Where a low-voltage porcelain bushing passes through a transformer's steel cover, the joint under its foot must be sealed against hot mineral oil from below and rain from above. About the bushing's axis, the cover's hole is 70 mm in diameter, the porcelain's spigot through it 66 mm and its foot 104 mm, with the lower edge rounded by 2 mm, and the gap between foot and cover is to be 4 mm when tightened; 8 mm wide strips are welded into the cover on one or both sides of the hole, and their ground seams cross the joint. We need 1,200 seals a year for 0.35 bar, which lifts the foot with at most 300 N, and for -25 to +105 °C.

The seal lies between brittle porcelain and a cover with ground welds, so it must be soft and thick enough to level both. A flat ring of nitrile rubber does this and withstands the oil. It is 5 mm thick and is squeezed to 4 mm, by 20 %. That 1 mm takes up small steps at the seams and spreads the load, so the foot doesn't rest on a high spot.

The bore is 67 mm, only 1 mm over the spigot, so the ring centres itself when the bushing is put in. It also keeps the porcelain's foot off the edge of the steel hole.

Outside it measures 100 mm. That gives 15 mm of sealing width on the cover, and leaves 2 mm under the foot's edge for the rubber to bulge into. A plain ring is punched from sheet with a simple die, so it needs no mould.

CAD program (CadQuery, mm):

```python
"""LV gasket."""

import cadquery as cq

THICK_SEAL = 5
PHASE = dict(hole=70, foot=104)
outside = PHASE["foot"] - 4
bore = PHASE["hole"] - 3
height = THICK_SEAL

result = cq.Workplane("XY").circle(outside / 2).circle(bore / 2).extrude(height)
```
